Under a pallet robot's roller deck, an oiled chain runs down to a gearmotor, and its drips must not reach the electronics below. The cup to catch them hangs on the gearmotor's upright mounting plate and moves with it. From the output shaft's axis, the plate has M4 threads 55 mm to either side and 50 mm down. The chain's lowest point is 38.5 mm down, and its middle runs 19 mm in front of the plate; the sprocket's hub ends 49.4 mm in front. Oil also falls from an opening above, 148 mm wide and 7 to 31 mm in front of the plate. Gearbox screw heads on the plate reach 37 mm down, and brackets begin 85 mm to either side. One is needed for each of 100 robots a year. It gets emptied at service.

Drips are light, so the cup is 1.5 mm DC01, laser-cut and folded up on all four sides. The corners are welded to hold oil, and powder coating keeps rust off. If the walls ended with their bends, 4.5 mm short of each outer corner, their edges would stand 4.2 mm apart, and a weld in 1.5 mm sheet bridges about 1 mm. So each wall runs 2.8 mm further at both ends, above its bend, which brings the edges within 0.3 mm of each other; the small hole left at the foot of each corner is filled with weld over a copper backing.

It is 160 mm long, which covers the 148 mm opening and stays 5 mm clear of the brackets. At 54 mm deep from the plate it reaches past the end of the sprocket's hub, so oil that creeps along the hub also lands in it.

The floor lies 80 mm under the shaft. The back wall is 40 mm high so that it reaches the two threads; it ends 3 mm below the gearbox screws. The other walls are 20 mm high, and the front one stays 21 mm below the chain. The cup holds roughly 0.15 litres. Two 4.5 mm holes in the back wall, 30 mm up, take the screws, so it comes off for emptying.

The part in CadQuery (millimetres):

```python
"""Oil cup."""

import cadquery as cq

PAN_T = 1.5
CUP_W, CUP_Y, CUP_DROP, CUP_H, CUP_BACK, CUP_SCREW = 54, 80, 80, 20, 40, (55, -50)  # under the drive sprocket
CLEAR = {3: 3.4, 4: 4.5, 5: 5.5, 6: 6.6, 8: 9, 12: 13.5}  # ISO 273 clearance holes
SIDES = (1, -1)  # left (+Y), right


def folded(plane, x, walls, t, r):
    """Section of sheet bent up at both ends: x and the walls' heights are measured outside, r is the inside radius."""
    (a, b), outer = x, r + t
    return (
        plane.moveTo(a, walls[0])
        .lineTo(a, outer)
        .tangentArcPoint((a + outer, 0), relative=False)
        .lineTo(b - outer, 0)
        .tangentArcPoint((b, outer), relative=False)
        .lineTo(b, walls[1])
        .lineTo(b - t, walls[1])
        .lineTo(b - t, outer)
        .tangentArcPoint((b - outer, t), relative=False)
        .lineTo(a + outer, t)
        .tangentArcPoint((a + t, outer), relative=False)
        .lineTo(a + t, walls[0])
        .close()
    )


def block(x, y, z):
    """A box between two values on each axis."""
    return cq.Workplane("XY").box(x[1] - x[0], y[1] - y[0], z[1] - z[0], centered=False).translate((x[0], y[0], z[0]))


def oil_tray(x, y, walls, t):
    """A tray between two values of x, folded up all round; its walls are so high at -X, at +X and at the ends. Its corners are sealed by welding, with the hole at the foot of each filled over a copper backing."""
    corner, bend, seam = t + 3, t + 2, t + 0.2  # from the outside: ends of the bends, their height, and ends of the walls above them
    tray = folded(cq.Workplane("XZ"), x, walls[:2], t, 2).extrude(y - corner, both=True)
    ends = folded(cq.Workplane("YZ").workplane(offset=x[0] + corner), (-y, y), (walls[2], walls[2]), t, 2)
    tray = tray.union(ends.extrude(x[1] - x[0] - 2 * corner))
    for face, high in ((x[0], walls[0]), (x[1] - t, walls[1])):  # above the bends the walls run on, until a weld can bridge the corners
        tray = tray.union(block((face, face + t), (seam - y, y - seam), (bend, high)))
    for low in (-y, y - t):
        tray = tray.union(block((x[0] + seam, x[1] - seam), (low, low + t), (bend, walls[2])))
    return tray


def make_oil_cup():
    """Takes what drips from the opening above and the chain; x = 0 lies on the mounting plate, and z = 0 is the cup's underside, 80 below the output shaft's axis."""
    cup = oil_tray((0, CUP_W), CUP_Y, (CUP_BACK, CUP_H, CUP_H), PAN_T)
    holes = (
        cq.Workplane("YZ")
        .pushPoints([(s * CUP_SCREW[0], CUP_SCREW[1] + CUP_DROP) for s in SIDES])
        .circle(CLEAR[4] / 2)
        .extrude(5, both=True)
    )
    return cup.cut(holes)


result = make_oil_cup()
```
